Under a pool-cleaning robot, water is drawn in through a row of slots across the belly. A skirt is wanted on each side of the slots, so that the water runs in along the floor and brings the dirt with it. This part is one skirt.

- Belly: flat plastic, 22 mm above the floor. The slots span 256 mm each side of the middle.
- Screw holes in the belly for 4.2 mm screws: at 30, 132 and 234 mm each side of the middle, on a line 66 mm from the slots' centreline.
- Where the skirts sit, a crest can stand 11 mm above the floor line between the wheels, and a loose tile or drain cover higher. The skirt must survive this and let it pass.
- Sliding contact with tile, chlorinated water.
- 5,000 a year.

A rigid skirt that hangs close to the floor would catch on the first raised tile. A soft one can hang low and bend. I let it hang 9 mm, which leaves 13 mm to the floor. That clears the 11 mm crest by 2 mm, and anything higher bends the lip. At the screws it can't bend far. The heads hang 3.5 mm under the 3 mm foot, 15.5 mm above the floor, and don't give. They stand 1 mm behind the lip, so the front skirt's lip folds back onto them, and its 2 mm leave only 13.5 mm. A tile or drain cover that stands higher than that jams the lip against a head; above 15.5 mm it strikes the head itself and can stop the robot.

So the skirt as drawn doesn't let every loose tile or drain cover pass, and it must. The six holes must be countersunk for flat-headed 4.2 mm screws, driven flush with the foot. Then the lip can fold flat under the foot, which leaves about 22 - 3 - 2 = 17 mm. Soft TPU holds a cone less well than a flat head, so try on a sample that the heads don't pull through. How high a cover can stand must still be measured in the pools: above 17 mm it presses on the folded lip and the foot, and above 22 mm it strikes the belly, whatever the skirt.

TPU bends like rubber and wears well on tile. It must be a soft polyether grade, about 85 Shore A: polyester TPU breaks down in water, and the hard grades don't bend. The section is the same all along, an L with a foot 14 mm wide and 3 mm thick and a lip 2 mm thick. Extrusion suits that: one simple die, then cut to length and drilled. The thin lip bends while the thicker foot stays flat under the screw heads.

The length is 520 mm, 4 mm past the slots at each end. Six 4.6 mm holes match the belly's.

The part in CadQuery (millimetres):

```python
"""Flow rail. A soft lip on each side of the intake slots: it leads the water along the pool's bottom and gives way to a crest.
Drawn upside down: z = 0 lies against the belly and the lip points up. y = 0 is the line of the screws; the lip, at -y, is on the edge away from the slots."""

import cadquery as cq

CLEAR = 4.6
RAIL_SCREWS_X = (30, 132, 234)
RAIL_L = 520
RAIL_W = 14
RAIL_H = 9
RAIL_T = 3
RAIL_LIP = 2

RAIL_HOLES = [(s * x, 0) for s in (-1, 1) for x in RAIL_SCREWS_X]
RAIL_SECTION = [(RAIL_W / 2, 0), (RAIL_W / 2, RAIL_T), (RAIL_LIP - RAIL_W / 2, RAIL_T), (RAIL_LIP - RAIL_W / 2, RAIL_H), (-RAIL_W / 2, RAIL_H), (-RAIL_W / 2, 0)]

rail = (
    cq.Workplane("YZ")
    .polyline(RAIL_SECTION)
    .close()
    .extrude(RAIL_L / 2, both=True)
    .copyWorkplane(cq.Workplane("XY", origin=(0, 0, RAIL_T)))
    .pushPoints(RAIL_HOLES)
    .hole(CLEAR)
)

result = rail
```
